This lid closes a pool cleaner's sealed box and holds its pump motor upright; 6,000 a year. Datum: the centre of the box's flat rim, z up. The box is 282 × 89 mm with a rim 13 mm wide, a 3 mm rubber cord and screw holes at (±27, ±80 and ±130, ±52.5) and (±149, ±38). The motor is 76 mm across; its face lies at z 69, with a 25 × 2.5 mm pilot, four M4 threads on 40 mm and an 8 mm shaft, sealed by two 8 × 16 × 7 lip seals. The impeller starts at z 96 in a 55 mm duct that opens at z 87, and must run centred in it. A supply socket needs an M20 hole at x 93. A circuit board hangs at z -8, with holes ±39.5 and ±31.5 about x -90, and a screen at z -8 from (±57, ±68). At x ±169 the hull has open slots, 21 to 23 mm wide, down to the drive shafts' bosses 55 mm below, which need closing. Depth is 3 m.

The pump motor rises 69 mm above the rim, so the lid grows a tower around it, about 3.5 mm thick like the plate. PBT-GF30 keeps both stiff when warm.

On top of the tower a boss holds the two lip seals. Four fins around it reach into the duct with 0.15 mm of play, so the duct itself centres the impeller.

At each end the screws are 76 mm apart, and a plain plate could bow there and release the cord. A rib 10 mm high and 2.4 mm thick crosses the end. For a 16 mm strip it raises the second moment from 57 to about 940 mm⁴. It stands just inside the cord's straight run along the end, so that no sink mark lies there. Only its ends, which slope down to 2 mm high, pass over the cord at the corners; a sink mark of some hundredths of a millimetre there is little against the cord's squeeze of 0.7 mm.

Tongues at both ends hang into the hull's slots and close them down to the shaft bosses. Posts under the plate carry the board, and ears beside the rim carry the screen. The mould parts at the sealing face, and the gate is on an ear, away from the cord.

CAD program (CadQuery, mm):

```python
"""Box lid. The origin lies 139 below the brief's datum: the box's rim is at z = 139."""

import math
import cadquery as cq

BOTH = (1, -1)
DRAFT = 1
RIB_DRAFT = 0.6
SEAT_DRAFT = 0.55
PILOT = 0.8  # of a thread-forming screw's diameter
THROAT_D = 55
ENTRY_X = 93
CHASSIS_X = 169
ROOM_X = 164.6
DRIVE_Z = 84
BOX_X = 141
BOX_Y = 44.5
BOX_R = 10
BOX_TOP = 139
BOX_WALL = 3.5
BOX_RIM = 13
BOX_SCREWS = [(x, (BOX_Y + 8) * s) for x in (-130, -80, -27, 27, 80, 130) for s in BOTH] + [((BOX_X + 8) * s, 38 * t) for s in BOTH for t in BOTH]
END_RIB_X, END_RIB_T, END_RIB_H, END_RIB_CHAMFER, END_RIB_ROOT_R = BOX_X - BOX_WALL, 2.4, 10, 8, 0.8
FLANGE_T = 4.5
SHAFT_D = 8
PILOT_D = 25
PILOT_H = 2.5
PUMP_PCD = 40
SEAL_D, SEAL_W, SEAL_BOSS_D, SEAL_SEAT = 16, 7, 21, 15.85
PUMP_D = 76
PUMP_Z = 208
FINS = 4
FIN_TOP = 233
BOARD_X = -90
BOARD_Z = 131
BOARD_HOLES = [(39.5 * s, 31.5 * t) for s in BOTH for t in BOTH]
SCREEN_TOP = 131
SCREEN_SCREWS = [(57 * s, 68 * t) for s in BOTH for t in BOTH]


def slope(degrees):
    return math.tan(math.radians(degrees))


def post(d, height, draft=RIB_DRAFT):
    """A round boss, or a core pin, of diameter d at its foot; a negative height hangs down."""
    return cq.Solid.makeCone(d / 2, d / 2 - abs(height) * slope(draft), abs(height), cq.Vector(0, 0, 0), cq.Vector(0, 0, math.copysign(1, height)))


def seat(d, depth):
    """A cored hole for a screw or a bush: it has draft, and the diameter d where it grips."""
    return post(d + min(abs(depth), 12) * slope(SEAT_DRAFT), depth, SEAT_DRAFT)


def at(points, z, shape):
    return cq.Workplane("XY", origin=(0, 0, z)).pushPoints(points).eachpoint(lambda loc: shape.moved(loc), True)


def pump_fins(height):
    """They enter the shell's duct with 0.15 of play, and so centre it on the impeller."""
    reach, root = THROAT_D / 2 + 0.28, SEAL_BOSS_D / 2 - 1
    fin = (
        cq.Workplane("XY", origin=((reach + root) / 2, 0, 0))
        .rect(reach - root, 2.6)
        .extrude(height, taper=RIB_DRAFT)
        .faces(">Z")
        .edges(">X")
        .chamfer(2)
    )
    return cq.Workplane("XY").newObject([fin.rotate((0, 0, 0), (0, 0, 1), k * 360 / FINS).val() for k in range(FINS)])


def end_rib():
    """It stiffens an end of the lid between its two screws, so that the gasket stays squeezed there."""
    return (
        cq.Workplane("XY")
        .rect(END_RIB_T, 2 * BOX_Y)
        .extrude(END_RIB_H, taper=DRAFT)
        .faces(">Z")
        .edges("|X")
        .chamfer(END_RIB_CHAMFER)
    )


top, tower, seals = BOX_TOP + BOX_WALL, PUMP_Z + FLANGE_T, 2 * SEAL_W + 0.5
outline = (
    cq.Sketch()
    .rect(2 * (BOX_X + BOX_RIM), 2 * (BOX_Y + BOX_RIM))
    .vertices()
    .fillet(BOX_R + BOX_RIM)
    .reset()
    .push([(x, y - math.copysign(8, y)) for x, y in SCREEN_SCREWS])  # ears for the screen
    .rect(12, 28 - 12)
    .reset()
    .push(SCREEN_SCREWS)
    .circle(12 / 2)
    .reset()
    .rect(2 * CHASSIS_X, SEAL_BOSS_D + 1.4)
    .clean()
)
lid = cq.Workplane("XY", origin=(0, 0, BOX_TOP)).placeSketch(outline).extrude(BOX_WALL, taper=DRAFT)

# just inside the gasket's straight run, so that no sink mark lies there; only the sloped ends cross it, at the corners
lid = lid.union(at([(END_RIB_X * s, 0) for s in BOTH], top, end_rib().val()))
lid = lid.edges("|Y").filter(lambda e: e.Length() > 2 * BOX_Y - 1).fillet(END_RIB_ROOT_R)

# tongues close the chassis' slots
tongue = (
    cq.Workplane("XY", origin=(CHASSIS_X - 1.6, 0, DRIVE_Z + 4))
    .rect(2.1, SEAL_BOSS_D - 0.2)
    .workplane(offset=BOX_TOP - DRIVE_Z - 4)
    .rect(3.2, SEAL_BOSS_D + 1.4)
    .loft(ruled=True)
    .cut(cq.Workplane("YZ", origin=(ROOM_X, 0, DRIVE_Z)).circle((SEAL_BOSS_D + 1) / 2).extrude(6))
)
lid = lid.union(tongue).union(tongue.rotate((0, 0, 0), (0, 0, 1), 180))

pump = cq.Workplane(obj=post(PUMP_D + 8, top - 1 - tower, -DRAFT)).edges(">Z").fillet(4)
lid = (
    lid.union(pump.translate((0, 0, tower)))
    .union(pump_fins(FIN_TOP - tower).translate((0, 0, tower)))
    .union(at([(0, 0)], tower, post(SEAL_BOSS_D + 0.4, seals)))
    .cut(cq.Workplane("XY", origin=(0, 0, tower)).circle((SHAFT_D + 1) / 2).extrude(-FLANGE_T))
    .cut(cq.Workplane("XY", origin=(0, 0, tower)).polarArray(PUMP_PCD / 2, 45, 360, 4).circle(4.3 / 2).extrude(-FLANGE_T))
    .cut(at([(0, 0)], tower + seals, seat(SEAL_SEAT, -seals)))
    .cut(at([(0, 0)], tower + seals - 0.5, cq.Solid.makeCone(SEAL_SEAT / 2, SEAL_D / 2 + 0.3, 0.5)))
    .cut(at([(0, 0)], PUMP_Z, post(PUMP_D + 1, BOX_TOP - PUMP_Z, -DRAFT)))
    .cut(cq.Workplane("XY", origin=(0, 0, PUMP_Z)).circle((PILOT_D + 0.1) / 2).extrude(PILOT_H + 0.2))
)

for points, foot, screw in (([(BOARD_X + x, y) for x, y in BOARD_HOLES], BOARD_Z, 2.9), (SCREEN_SCREWS, SCREEN_TOP, 3.5)):
    lid = lid.union(at(points, foot, post(2.2 * screw, BOX_TOP + 1 - foot, -DRAFT)))
    lid = lid.cut(at(points, foot, seat(screw * PILOT, 9)))

lid = lid.cut(cq.Workplane("XY", origin=(0, 0, BOX_TOP)).pushPoints(BOX_SCREWS).circle(3.9 / 2).extrude(BOX_WALL))
# for the cable's socket, M20 x 1.5
lid = lid.cut(cq.Workplane("XY", origin=(ENTRY_X, 0, BOX_TOP)).circle(20.2 / 2).extrude(BOX_WALL))

result = lid
```
